Under the welded stainless frame of a pallet cart, four trusses hold two lengthwise spine rails low above a motor lane. Each truss is a level cross piece with a sloping leg at either end; the leg is this part. Sizes are from the cart's middle line and the road.

- Top: the flat underside of a 50 mm square side rail with 7.5 mm corner radii, 368 mm high and centred 375 mm out.
- Bottom: the end of the cross piece, a 40 mm square tube, where its centreline ends 224 mm out and 200 mm high. The cross piece has a vent hole.
- The spine rails rest on the cross piece 155 mm out.
- With a flat tyre, each leg takes about 0.8 kN upward from its spine rail.
- Outdoors; welded at both ends; 80 a year.

Between the two given points the leg rises at 48° and is 226 mm long on its centreline. I use the same 40 mm square tube as the cross piece, so that the two meet in a plain mitre: 24° on each. The other end is cut 42° off square and lies level under the rail.

Taken as hinged at its top, the leg bends most at the mitre, 151 mm further in: 0.8 kN x 151 mm = 121 N m. A 2 mm wall has a section modulus of about 3,470 mm³, which gives 35 MPa. A thicker wall would only add weight.

Both cuts come off a mitre saw, and no holes are needed: the mitre leaves the tubes open to each other, so air escapes through the cross piece's vent during welding. One trade-off remains. The sloping cut is 54 mm long on a 50 mm rail, so the bead has to fill the rail's rounded corners.

The model, in build123d:

```python
"""Diagonal, drawn lying along X, with the middle of its centreline at the origin.

Its lower end, at the cross piece, is at -X and its upper end, at the rail, at +X; +Y is the side that faces up and toward the cart's middle.
"""

from math import radians, sin, tan
from build123d import *

TYRE_R = 340
AXLE_Z = TYRE_R
TRUSS_TUBE = (40, 2, 4)
TRUSS = TRUSS_TUBE[0]
BLOCK_RISE = 28
RAIL_Z = AXLE_Z + BLOCK_RISE
SPINE_Z = 220
DIAGONAL_ANGLE = 48
KNEE_Z = SPINE_Z - TRUSS / 2
DIAGONAL_L = (RAIL_Z - KNEE_Z) / sin(radians(DIAGONAL_ANGLE))
section = TRUSS_TUBE
length = DIAGONAL_L
start = DIAGONAL_ANGLE / 2
end = DIAGONAL_ANGLE - 90

side, wall, corner = section
with BuildPart() as tube:
    with BuildSketch(Plane.YZ):
        RectangleRounded(side, side, corner)
        RectangleRounded(side - 2 * wall, side - 2 * wall, corner - wall, mode=Mode.SUBTRACT)
    extrude(amount=length / 2 + side, both=True)
    for way, mitre in ((-1, start), (1, end)):
        cut = Plane((way * length / 2, 0, 0), z_dir=(way, -way * tan(radians(mitre)), 0))
        split(bisect_by=cut, keep=Keep.BOTTOM)

result = tube.part
```
